There is a 16 mm hole in the flat inner face of a robot's cast upper arm, used to blow out sand and look inside. It has to be closed against spatter and dust, yet stay reachable.

Positions are from the shoulder axis, x forward and z along the arm. The hole is at (-53, 100). Two M4 threads are at (-72, 84) and (-32, 106). The shoulder's barrel, 194 mm across, turns about the origin close to this face, so stay outside it. Another cover begins at z = 116. The turret's wall sweeps past 6 mm from the face, and screw heads count.

Nothing loads the part. Quantity: 300 a year.

Flat face, flat part: 2 mm S235 sheet, laser-cut and painted. With a button head of 2.2 mm it stands 4.2 mm high, inside the 6 mm that the turret leaves.

The barrel shapes the lower edge. An arc of 99 mm radius is cut from an 87 x 42 mm rectangle, which leaves 2 mm to the barrel. The upper edge stops at z = 114, 2 mm short of the next cover. Between them the sheet covers the 16 mm hole, with a screw on either side of it.

The rectangle's remaining corners are rounded by 5 mm and the holes are 4.5 mm for M4. The strip runs on forward to x = 8.

The model, in build123d:

```python
"""Foot cover, drawn flat. The origin is on the shoulder axis, x points forward, and y runs along the arm (z in the brief). The side at z = 2 lies on the arm."""

import math
from typing import NamedTuple
from build123d import *

CLEAR = {3: 3.4, 4: 4.5, 5: 5.5, 6: 6.6, 8: 9, 10: 11, 12: 13.5, 16: 18}


class Ring(NamedTuple):
    """A circle of screws."""
    pcd: float
    count: int
    size: int
    start: float = 0

    def at(self, u=0, v=0):
        return [polar(self.pcd / 2, self.start + k * 360 / self.count, u, v) for k in range(self.count)]


class Servo(NamedTuple):
    """200 V AC servo with a 24 V spring brake and a 17-bit absolute encoder."""
    watts: int
    torque: float  # N m without end; three times that for seconds
    top_rpm: int
    amps: float
    square: float
    pilot: float
    screws: Ring
    flange: float
    stator: float
    brake: float
    encoder: float
    shaft_d: float
    shaft: float
    plug: str
    grams: int


class Cycloid(NamedTuple):
    """Cycloidal reducer with its angular-contact pair; heights count from the carrier's face."""
    rated: int
    ratio: float
    carrier_d: float
    body_d: float
    flange_d: float
    flange: tuple
    length: float
    bore: float
    carrier_screws: Ring
    case_screws: Ring
    grams: int


J2_SERVO = Servo(1000, 4.77, 4000, 5.6, 110, 95, Ring(130, 4, 8, 45), 14, 68, 32, 28, 19, 40, "Mini-Fit 2x3", 6500)
J2_GEAR = Cycloid(412, 121, 100, 136, 159, (5, 33), 62, 26, Ring(76, 8, 10, 22.5), Ring(147, 12, 6, 15), 6500)


class Buffer(NamedTuple):
    """A urethane cylinder on a steel disc with a stud; it is only ever squeezed along its axis."""
    d: float
    high: float
    stud: int
    stud_length: float
    shore: int


class Stop(NamedTuple):
    """At this angle of the joint, a flat on the upper arm's flank meets a buffer on a cast lug."""
    angle: float
    flat: tuple  # x and z on the arm
    faces: float  # from +x toward +z


SHOULDER_BUFFER = Buffer(50, 25, 10, 16, 90)


class Barrel(NamedTuple):
    """Motor and reducer sit on the two ends of an inner tube; the harness rolls in the ring round that tube."""
    servo: Servo
    gear: Cycloid
    d: float
    face: float
    cap_d: float
    cap_square: float
    cap_end_d: float
    hub_d: float
    ring: tuple
    bore: float
    screw_r: float
    screw: int
    lead_r: float
    loop_r: float
    fixed_tie: float
    moving_tie: float
    hub_room: float
    hatch: float  # the angle of the hand hole, which the loop's bow never passes
    hatch_r: float
    mark: float
    buffer: Buffer
    stops: tuple


J2 = Barrel(J2_SERVO, J2_GEAR, 194, 92, 174, 137, 108, 184, (113, 176), 100, 76, 6, 68, 72, 45, -30, 170, 20, 95, 20,
            SHOULDER_BUFFER, (Stop(-91, (-114, 165), 181), Stop(156, (52, 148), 13)))
ARM_COVER_T = 2
FOOT_COVER_X, FOOT_COVER_Z, FOOT_COVER_SCREWS = (-79, 8), (72, 114), [(-72, 84), (-32, 106)]


def top(z=0):
    return Plane((0, 0, z), (1, 0, 0), (0, 0, 1))


CENTRE = ((0, 0),)


def spots(plane, points):
    """Points are (x, y), (x, z) or (y, z), from whichever side the plane is seen."""
    way = math.copysign(1, sum(plane.y_dir))
    return [(u, way * v) for u, v in points]


def polar(radius, angle, u=0, v=0):
    return u + radius * math.cos(math.radians(angle)), v + radius * math.sin(math.radians(angle))


def span(us, vs, grow=0):
    return [(us[0] - grow, vs[0] - grow), (us[1] + grow, vs[0] - grow), (us[1] + grow, vs[1] + grow), (us[0] - grow, vs[1] + grow)]


def outline(plane, corners, radius=0):
    points = spots(plane, corners)
    if sum(a[0] * b[1] - a[1] * b[0] for a, b in zip(points, points[1:] + points[:1])) < 0:
        points.reverse()
    with BuildSketch(plane) as sketch:
        Polygon(*points, align=None)
        if radius:
            fillet(sketch.vertices(), radius)
    return sketch.sketch


def pad(plane, corners, height, radius=0, draft=0, mode=Mode.ADD):
    extrude(outline(plane, corners, radius), height, dir=plane.z_dir, taper=draft, mode=mode)


def boss(plane, d, height, at=CENTRE, mode=Mode.ADD):
    with BuildSketch(plane) as sketch:
        with Locations(*spots(plane, at)):
            Circle(d / 2)
    extrude(sketch.sketch, height, dir=plane.z_dir, mode=mode)


def sink(plane, d, depth, at=CENTRE):
    boss(plane, d, -depth, at, Mode.SUBTRACT)


with BuildPart() as cover:
    pad(top(), span(FOOT_COVER_X, FOOT_COVER_Z), ARM_COVER_T, 5)
    sink(top(ARM_COVER_T), J2.d + 4, ARM_COVER_T)
    sink(top(ARM_COVER_T), CLEAR[4], ARM_COVER_T, FOOT_COVER_SCREWS)

result = cover.part
```
